Close the window in a cast cover on the side of a robot's forearm. There is one on each side.

The cast frame has a rebate 1.5 mm deep round the window, with a ledge about 4 mm wide. The datum is the centre of the rebate's round nose, radius 41. Straight sides run back from it to x = −112, then curve in to a round tail of radius 22 centred at x = −180. The panel may not stand proud, as cloths and hoses would catch on it.

Behind one panel runs a toothed belt, whose two pulleys end 2.3 mm from the panel's inner face. Behind the other a coil of motor wires moves, 13 mm away, carrying up to 220 V. There should be no earth wire to this part.

Waterborne overspray and wiping, IP54, no load but a hand's push. It is rarely removed. 800 a year.

A metal panel beside moving 220 V wires would need its own earth. An insulating one does not, so the panel is polycarbonate, in a flame-retardant grade because of the wires. It also takes a push or a knock without cracking. On the belt's side a hard push over a pulley, of roughly 100 N, bows it by the 2.3 mm until it rests on the pulley's end, so it is wiped only with the arm stopped.

It is a flat piece, 1.5 mm thick. In a 1.5 mm rebate that leaves no room for the adhesive, and the panel would stand proud by the thickness of the bond, some 0.2 to 0.3 mm. So the frame's designer is asked to mill the rebate 0.3 mm deeper, to 1.8 mm, which leaves the ledge 3.2 mm thick at its edge. The panel is held level with the frame while the bond sets. A 1.2 mm panel would fit the shallower rebate, but would be only half as stiff in bending over the pulleys. The outline follows the rebate 0.2 mm inside it all round: nose radius 40.8, tail radius 21.8, 242.6 mm long. That gap lets it drop in without trimming.

It is bonded to the 4 mm ledge. The bond seals the whole edge and needs no screw holes, each of which would be another way in for water. A steel-rule die cuts the sheet in one stroke. The outline is the same about its long axis, so one panel fits both sides.

The model, in OpenSCAD:

```openscad
// Cover panel.

$fn = 360;

PANEL = [41, -112, -180, 22];
PANEL_THICK = 1.5;  // the frame's rebate is to be 0.3 deeper, for the bond

function polar(radius, angle) = radius * [cos(angle), sin(angle)];

// Points along an arc; skip leaves out that many at each end.
function arc(centre, radius, from, to, skip = 0) =
    let (steps = ceil($fn * (to - from) / 360))
    [for (i = [skip : steps - skip]) centre + polar(radius, from + (to - from) * i / steps)];

// An outline with a round nose about the origin, straight sides, and arcs that close on a round tail; less is taken off all round.
module paddle(nose_r, knee, tail, tail_r, less = 0) {
    r = nose_r - less;
    t = tail_r - less;
    turn = 2 * atan2(r - t, knee - tail);
    side_r = t + (knee - tail) / sin(turn);
    polygon(concat(
        arc([0, 0], r, -90, 90),
        arc([knee, r - side_r], side_r, 90, 90 + turn),
        arc([tail, 0], t, 90 + turn, 270 - turn, skip = 1),
        arc([knee, side_r - r], side_r, 270 - turn, 270)
    ));
}

linear_extrude(PANEL_THICK)
    paddle(PANEL[0], PANEL[1], PANEL[2], PANEL[3], 0.2);
```
